Power from a drone's 68.4 V battery socket has to be shared out to four speed controllers. One of these parts serves each pole.

- Datum: the middle of the part's underside; x along it.
- It lies on two M6 posts of the socket, at x ±12, which both feed it.
- Four cable lugs for M5 screws sit on top at x ±32 and ±52. The lugs are 1 mm thick and the screws 6 mm long; they are fitted from above, with no access below.
- Current: 200 A in a hover, 270 A at the motors' rated torque, 600 A for seconds.
- The opposite pole lies parallel, 25 mm away centre to centre, with a 3 mm barrier between.
- Length available: 150 mm.
- Damp air, vibration. Contacts must stay bright.
- Quantity: 2,000 a year.

Two posts near the middle feed two lugs on either side, so each half carries half the current. A flat copper bar of 16 x 5 mm has 80 mm² of section, and 47 mm² beside a post hole: 135 A makes at most 2.9 A/mm² at rated torque, and 300 A makes 6.4 for a few seconds.

Thickness follows from the threads. With a 1 mm lug, a 6 mm screw leaves 5 mm in the bar, which is six turns of M5, so no nuts are needed. Width leaves 9 mm between the two poles.

The bar is 120 mm long, 8 mm past the outer screws, with 4 mm corner radii. It is laser cut, so no press tool is needed for a plain outline. The four M5 holes are tapped in a jig, and the two post holes are 6.6 mm clear. Tumbling takes off the burrs, and 8 µm of tin keeps the contact faces from tarnishing.

CAD program (CadQuery, mm):

```python
"""Bus bar."""

import cadquery as cq

BUS_LENGTH = 120
BUS_WIDTH = 16
BUS_THICKNESS = 5
BUS_POSTS, BUS_LUGS = (-12, 12), (-52, -32, 32, 52)
CLEAR = {3: 3.4, 4: 4.5, 5: 5.5, 6: 6.6, 8: 9, 10: 11}

result = (
    cq.Workplane("XY")
    .box(BUS_LENGTH, BUS_WIDTH, BUS_THICKNESS, centered=(True, True, False))
    .edges("|Z")
    .fillet(4)
    .cut(cq.Workplane("XY").pushPoints([(x, 0) for x in BUS_LUGS]).circle(5 / 2).extrude(BUS_THICKNESS))
    .cut(cq.Workplane("XY").pushPoints([(x, 0) for x in BUS_POSTS]).circle(CLEAR[6] / 2).extrude(BUS_THICKNESS))
)
```
